We need a fixed scale for reading odd angles on a hand-turned indexing head. The spindle's flange, 212 mm in diameter, carries 360 one-degree lines on its rim and turns just in front of the housing's flat front face. Your part lies on that face beside the rim, and the operator must be able to read to 10 minutes of arc or better.

The housing offers two M4 threads at 112 mm from the spindle's axis, 18° apart. Seen from the front with the spindle level, their middle lies 25° above the horizontal, on the right. The flat around them reaches about 118 mm from the axis and 13° each side of the middle.

When the head is at a stop, a degree line can stand up to 0.65° from its nominal place, because the notched plate's screws have clearance. The fitter has to take that out here. Coolant, chips and oil reach the scale, and nothing loads it. We build 600 heads a year.

A single pointer against one-degree lines can't be read to 10 minutes, so this is a vernier. Twelve parts span 11 degrees, which makes each part 1/12 degree short of a flange division: the line that coincides gives the angle to 5 minutes.

It is laser cut from 2 mm stainless steel 304, which stands coolant without a coating that could wear off the lines. The inner edge has a radius of 106.3 mm, 0.3 mm clear of the flange, so both sets of lines nearly meet. The lines are 0.2 mm wide and 4 mm long, with every third one 6 mm.

The M4 screws sit in slots 4.5 mm wide with 2.5 mm between end centres. With the clearance, that gives (1.25 + 0.25) / 112 = 0.77 degrees each way, more than the 0.65 needed. The slots lie outside the scale, so the screw heads cover no line.

The part in OpenSCAD (millimetres):

```openscad
// Vernier.

$fn = 96;

SCREW_HOLE = 4.5;  // M4
SLOPE = 25;
VERNIER_R = [106.3, 117.5];
VERNIER_T = 2;
VERNIER_ARC = 12;
VERNIER_SCREW = [112, 9];
VERNIER_SHIFT = 2.5;
VERNIER_TICKS = [for (k = [0:12]) [SLOPE - 5 + k * 11 / 12, k % 3 ? 4 : 6]];  // twelve parts on 11 degrees read to 5 minutes
eps = 0.01;

function polar(r, angle) = [r * cos(angle), r * sin(angle)];

module sector() {
    intersection() {
        difference() {
            circle(VERNIER_R[1], $fn = 720);
            circle(VERNIER_R[0], $fn = 720);
        }
        polygon([[0, 0], for (s = [-1, 1]) polar(150, SLOPE + s * VERNIER_ARC)]);
    }
}

module slot(length, d) {
    hull()
        for (s = [-1, 1])
            translate([0, s * length / 2]) circle(d = d);
}

module plan() {
    difference() {
        offset(r = 2) offset(delta = -2) sector();
        for (s = [-1, 1])  // slots, to set the zero with the head at a stop
            rotate(SLOPE + s * VERNIER_SCREW[1])
                translate([VERNIER_SCREW[0], 0])
                    slot(VERNIER_SHIFT, SCREW_HOLE);
    }
}

difference() {
    linear_extrude(VERNIER_T) plan();
    for (tick = VERNIER_TICKS)
        rotate(tick[0])
            translate([VERNIER_R[0] - tick[1], -0.1, VERNIER_T - 0.3])
                cube([2 * tick[1], 0.2, 0.3 + eps]);
}
```
